The welded chassis of a pallet wrapping robot is a shallow box. This part closes its right side and carries the free rear wheel. Datum: the ground under the wheel's axis, x rearward, z up, in mm.
- A 6 thick floor (z 35 to 41) meets the inner face from x −330 to 22. The deck lies on top at z 228, from x −330 to −155. A front wall covers the front edge at x −330. A rear wall at x 157 to 163 butts on the inner face.
- The stub axle has a boss of 32 diameter at x 0, z 150, from 8 inside the inner face to 12 outside it, where the wheel's hub begins.
- Wheel load: 3,800 N upward, 46 outboard of the inner face.
- A switch lies on the inner face with M4 threads at x −283 and −261, z 80, and is fixed from outside.
- Indoors, 5 to 40 °C. 1,500 a year.

The wheel's offset decides the thickness. Measured to the middle of an 8 mm plate, 3,800 N × 42 mm is 160 N m, and above the axle the plate's edge is free. Even if a strip 100 mm wide takes it all down to the floor, the stress is 6 × 160,000 / (100 × 8²) = 150 MPa, inside the 235 MPa of S235.

The plate is flat, so it is laser-cut, 493 × 193 mm, with every hole made in the same cut. The axle's hole is 32.3 mm: the boss slips through and can be welded on both faces, as it stands proud inside and out. Two 4.5 mm holes pass the switch's screws.

The rear edge ends at x 163, flush with the rear wall. The lower rear corner is rounded to 20 mm. The cut edges are broken by 0.3 mm so that a coat holds on them.

The part in build123d (millimetres):

```python
"""Right side plate, drawn lying flat: x rearward, y up from the ground (the brief's z), z inward from the outer face."""

from build123d import *

UP = (0, 0, 1)
CUT = Mode.SUBTRACT
CLEAR = {3: 3.4, 4: 4.5, 5: 5.5, 6: 6.6, 8: 9, 10: 11, 12: 13.5}  # ISO 273 clearance holes
EDGE_BREAK = 0.3  # on the cut edges of sheets and tubes that are too large to tumble
AXLE_Z = 150
FLOOR_Z = 35
CHASSIS_FRONT = -330
CHASSIS_REAR = 163
SIDE_T = 8
DECK_TOP = 240
DECK_T = 12
DECK_LOW = DECK_TOP - DECK_T
AXLE_BOSS = 32
GUIDE_Z = 80
BUMPER_SWITCH_X = -308
SWITCH_HOLES = (25, 47)


def at(x, y, z, way=UP, x_dir=None):
    """A place whose z axis points along way."""
    return Plane((x, y, z), x_dir=x_dir, z_dir=way).location


def outline(*corners):
    """A sketch through corners (x, y) or (x, y, radius)."""
    with BuildSketch(mode=Mode.PRIVATE) as sketch:
        Polygon(*[c[:2] for c in corners], align=None)
        for c in corners:
            if len(c) > 2:
                fillet(sketch.vertices().sort_by_distance((c[0], c[1], 0))[0], c[2])
    return sketch.sketch


def along_z(sketch, z0, z1, mode=Mode.ADD):
    """Extrudes a sketch drawn in (x, y)."""
    extrude(Plane.XY.offset(z0) * sketch, amount=z1 - z0, dir=UP, mode=mode)


def places(spots, way):
    return [s if isinstance(s, Location) else at(*(*s, 0)[:3], way) for s in spots]


def holes(spots, d, way=UP, reach=15):
    """Holes that run reach to either side of the spots."""
    with Locations(*places(spots, way)):
        Cylinder(d / 2, 2 * reach, mode=CUT)


def break_edges(sheet, t, size):
    """Breaks the cut edges of a sheet t thick, along its outline and windows. Size 0 leaves them as the laser cuts them."""
    if size:
        sides = {}
        for face in sheet.faces():
            for edge in face.edges():
                sides.setdefault(edge, []).append(face.normal_at(edge @ 0.5))
        chamfer([edge for edge, normals in sides.items() if not edge.is_closed and abs(edge.length - t) > 0.01 and normals[0].dot(normals[-1]) < 0.5], size)


BUMPER_SWITCH_SPOTS = [(BUMPER_SWITCH_X + x, GUIDE_Z) for x in SWITCH_HOLES]


def side_blank():
    along_z(outline((CHASSIS_FRONT, FLOOR_Z), (CHASSIS_REAR, FLOOR_Z, 20), (CHASSIS_REAR, DECK_LOW), (CHASSIS_FRONT, DECK_LOW)), 0, SIDE_T)
    holes(BUMPER_SWITCH_SPOTS, CLEAR[4])


edge = EDGE_BREAK

with BuildPart() as plate:
    side_blank()
    holes([(0, AXLE_Z)], AXLE_BOSS + 0.3)
    break_edges(plate, SIDE_T, edge)

result = plate.part
```
